- Holds a safety switch behind a removable cabinet panel, so that high tension drops out when the panel comes off.
- The panel lies on the face of a frame of 1.5 mm steel sheet, beside a window. Datums: that face, and the window's edge.
- Switch: 12 mm threaded bush, 16 mm body behind it, nut 15 mm across flats in front. From the body's shoulder to the free plunger's tip it is 22.5 mm; the plunger travels 5. A fitted panel should press it 3.5 mm.
- The switch's axis lies 16 mm inside the window, square to the panel.
- One design must suit two places. The narrower offers a 26 mm strip of frame beside the window.
- No fixing may show on the frame's face.
- The plunger pushes back with an estimated 5 N.
- Dry air inside the cabinet; 400 a year, two per machine.

What matters here is depth: the switch must be pressed far enough to close, but must not bottom. With 22.5 mm from shoulder to tip and 3.5 mm of press, the shoulder belongs 19 mm behind the frame's face. That leaves 1.5 mm of the travel unused.

A Z of 1.5 mm DC01, laser cut and bent twice, reaches that depth. One leg, 22 mm long, lies on the back of the frame and fits the 26 mm strip. It is spot welded, so nothing shows in front. The web runs back along the window's edge, and the other leg carries the switch in a 12.3 mm hole.

The bracket is 22 mm wide, which leaves almost 5 mm of metal round the hole. Between web and nut there are nearly 6 mm, even at the nut's corners.

The plunger's 5 N at 16 mm bends the web by 80 N mm, or 80 / (22 x 1.5² / 6) = 10 MPa, so the switch stays where it is set. The bracket is powder coated together with its frame.

The model, in FreeCAD:

```python
"""Switch bracket. Spot welded behind a frame, whose face is z = 0; it holds a door switch in the window, which begins at y = 0."""

import FreeCAD as App
import Part
from FreeCAD import Vector

SHEET, BEND_R = 1.5, 1.2
PANEL_T = 2.5
DOOR_SWITCH, DOOR_PUSH = dict(bush=12, body=16, stem=6, cap=7, top=20, stroke=5), 3.5  # behind the lower panel and the rear cover
BRACKET_W = 22
BRACKET_LEG = 22
BRACKET_REACH = 16
BRACKET_DEPTH = DOOR_SWITCH["top"] - DOOR_PUSH + PANEL_T
X = Vector(1, 0, 0)


def folded(path, width, thick=SHEET, radius=BEND_R):
    """A folded sheet whose metal lies to the left of the path."""
    points = [Vector(-width / 2, y, z) for y, z in path]
    ways = [(b - a).normalize() for a, b in zip(points, points[1:])]
    lefts = [X.cross(w) for w in (ways[0], *ways, ways[-1])]
    others = [p + (a + b) * (thick / (1 + a.dot(b))) for p, a, b in zip(points, lefts, lefts[1:])]
    section = Part.Face(Part.makePolygon(points + others[::-1] + points[:1]))
    sheet = section.extrude(X * width)

    inners, outers = [], []
    for point, other, before, after in zip(points[1:], others[1:], ways, ways[1:]):
        outer, inner = (point, other) if before.cross(after).x > 0 else (other, point)
        inners.append(inner + X * (width / 2))
        outers.append(outer + X * (width / 2))
    for middles, r in ((inners, radius), (outers, radius + thick)):
        bends = [e for e in sheet.Edges if any((e.CenterOfMass - m).Length < 1e-4 for m in middles)]
        sheet = sheet.makeFillet(r, bends)
    return sheet


path = [(-BRACKET_LEG, -2 * SHEET), (0, -2 * SHEET), (0, -BRACKET_DEPTH), (BRACKET_REACH + BRACKET_W / 2, -BRACKET_DEPTH)]
part = folded(path, BRACKET_W)
hole = Part.makeCylinder((DOOR_SWITCH["bush"] + 0.3) / 2, SHEET + 2, Vector(0, BRACKET_REACH, -BRACKET_DEPTH - 1))

result = part.cut(hole)
Part.show(result)
```
